- Surrounds the silicone neck at the root of an air-driven finger, so that a plug pressed into the neck seals against something firm.
- Datum: the middle of the neck's length, z from a steel strip in its floor.
- Neck: 9 mm long, moulded 14.5 wide and from z -0.1 to 11.35. The sleeve presses it to 14.4 and 11.3, with 4.2 mm shoulders and a 1.6 mm wall. The plug squeezes that wall by 0.3 to 0.5 mm, and the air inside reaches 320 kPa.
- The finger's root slides into a socket 17.4 mm wide, with its floor at z -1.7 and its roof at 12.9. A blocked finger turns the root in it with 0.35 N m.
- In front, a stiff ring can bear on the collar's lower end face with 130 N, over 6 mm of width, when the finger curls with no hand in it.
- It may be fitted either way round.
- 1,000 a year.

If this sleeve opens, the seal leaks, so it is a closed loop in stiff glass-filled PA6, injection moulded. It covers the whole 9 mm of neck, because bare silicone beside it would bulge.

The socket leaves little room. The walls are 1.2 mm at the sides, 1.4 at the crown and 1.6 at the floor, which gives 16.8 mm of width: 0.3 mm of play a side, and 0.2 under the roof. A blocked finger presses on roof and floor with about 350 / 9 = 39 N, over the sleeve's length.

The bore has 0.3 mm chamfers, so that it slides over the silicone without cutting it. The outer edges are chamfered too, except across 6 mm of the floor. There the end faces stay full, since the next ring bears on them with 130 N. Flat on a contact 0.8 mm high that would be about 27 MPa, but the ring has turned by about 4° when it touches, and meets the lower edge first. The edge beds in until enough of it bears: at about 100 MPa, near the strength of moist glass-filled PA6, that takes 130 / (6 x 100) = 0.22 mm of height, and so a dent of 0.22 x tan 4° = 0.015 mm, which does no harm.

The mould parts in the middle, with half a degree of draft each way, so both ends are alike.

CAD program (build123d, mm):

```python
"""Root collar."""

import functools
import math
from build123d import *

HOOP_L = 2.4
BAR_T = 1.6
STOP_W = 6
STOP_H = 0.8
STRIP_T = 0.2
FLOOR = STRIP_T / 2
RING_LOW = -FLOOR - BAR_T
DRAFT = 1
NECK_FROM = -9
NECK_W = 14.4
NECK_TOP = 11.3
NECK_R = 4.2
NECK_FOOT_R = 1
COLLAR_W = 16.8
COLLAR_TOP = 12.7
COLLAR_R = 5.9
COLLAR_FOOT_R = 1.5
COLLAR_EDGE = 0.3
PORT_Z = 7


def across(x):
    return Plane.YZ.offset(x)


def arch(x, width, low, top, shoulder, foot=0, draft=0):
    """A flat-floored section with round shoulders, across the actuator at x. With draft it is widest at PORT_Z."""
    with BuildSketch(across(x)) as section:
        half = [(width / 2 - abs(z - PORT_Z) * math.tan(math.radians(draft)), z) for z in ((low, PORT_Z, top) if draft else (low, top))]
        Polygon(*half, *((-y, z) for y, z in half[::-1]), align=None)
        fillet(section.vertices().group_by(Axis.Y)[-1], shoulder)
        if foot:
            fillet(section.vertices().group_by(Axis.Y)[0], foot)
    return section.sketch


def neck_section(x, press=0):
    """The collar's bore, or that grown at its sides and crown."""
    return arch(x, NECK_W + 2 * press, -FLOOR, NECK_TOP + press, NECK_R + press, NECK_FOOT_R)


def rims(band, bore):
    """The edges round both ends of a band, in its bore or outside."""
    walls = [face for face in band.faces() if abs(face.normal_at().X) < 0.1 and (face.normal_at().dot(Vector(0, 0, PORT_Z) - face.position_at(0.5, 0.5)) > 0) == bore]
    return [edge for face in walls for edge in face.edges() if abs(edge.tangent_at().X) < 0.5 and abs(edge.center().X) > HOOP_L / 4]


@functools.cache
def make_collar():  # alike at both ends; its origin lies in its middle
    with BuildPart() as collar:
        extrude(arch(0, COLLAR_W, RING_LOW, COLLAR_TOP, COLLAR_R, COLLAR_FOOT_R), amount=-NECK_FROM / 2, both=True, taper=DRAFT / 2)
        extrude(neck_section(0), amount=-NECK_FROM / 2, both=True, taper=-DRAFT / 2, mode=Mode.SUBTRACT)
        chamfer(rims(collar, bore=True), COLLAR_EDGE)
        chamfer(rims(collar, bore=False), COLLAR_EDGE)
        with Locations((0, 0, RING_LOW + 0.05 + STOP_H / 2)):  # fills the chamfers under the floor, where the next ring bears
            Box(-NECK_FROM, STOP_W, STOP_H)
    return collar.part


result = make_collar()
```
